Inside a staple magazine a sheet pusher, with a 0.5 mm web and a 1.8 mm hole, is driven forward by a coil spring of 2.7 mm inside diameter, and this part guides both and keeps them together when they are drawn out for loading. It is fixed at the rear in a 1.7 mm hole through a cover 0.6 mm thick, and must stop the front of the pusher's web 160.75 mm ahead of the cover's rear face. It runs inside the staples, which leave 6.2 mm of width and a height from 0.4 to 4.2 mm above the magazine's floor, with its axis at 2.1 mm; the spring gives 4.5 N at most, and 60,000 tools a year take one each.

A plain wire with a head at each end does the job. At 1.6 mm it slides in the pusher's hole with 0.2 mm of play and leaves 0.55 mm all round inside the spring, so the long spring can't buckle far.

The front head is 2.6 mm across and 1 mm thick. It can't pass the pusher's hole, so it is the pusher's forward stop, and it clears the staples' crowns by 0.4 mm below. From the front of this head to the cover's rear face is 161.75 mm.

The wire is C10C, soft enough to head cold and to rivet. It is cut, headed and nickel plated; pusher, spring and cover are then threaded on from the rear, and the end is riveted over to 2.4 mm. With 4.5 N to carry, strength plays no part.

The model, in FreeCAD:

```python
"""Rod, along z to the rear: the front of its head is at z = 0 and the cover's rear face at z = length.

STAPLE_X and COVER_REAR are places along the magazine, counted rearward from one point on it.
"""

import FreeCAD as App
import Part
from FreeCAD import Vector

STAPLE_PITCH = 0.55
STAPLE_X = -139.3
COVER_REAR = 30.2
ROD_D = 1.6
ROD_HEAD = 2.6, 1
PUSHER_T = 0.5
PUSHER_L = 9
PUSHER_END = STAPLE_X + STAPLE_PITCH - 0.3
ROD_FRONT = PUSHER_END + PUSHER_L - PUSHER_T - ROD_HEAD[1]


def upset(d, start, way, staked, high=0.4):
    """Makes a rivet's tail, as set or before."""
    return Part.makeCylinder(
        0.75 * d if staked else d / 2,
        d * high * (1 if staked else 1.5 ** 2),
        Vector(0, 0, start),
        Vector(0, 0, way),
    )


staked = True

length = COVER_REAR - ROD_FRONT
head = Part.makeCylinder(ROD_HEAD[0] / 2, ROD_HEAD[1])
shank = Part.makeCylinder(ROD_D / 2, length)
rod = head.multiFuse([shank, upset(ROD_D, length, 1, staked)]).removeSplitter()

result = rod
Part.show(result)
```
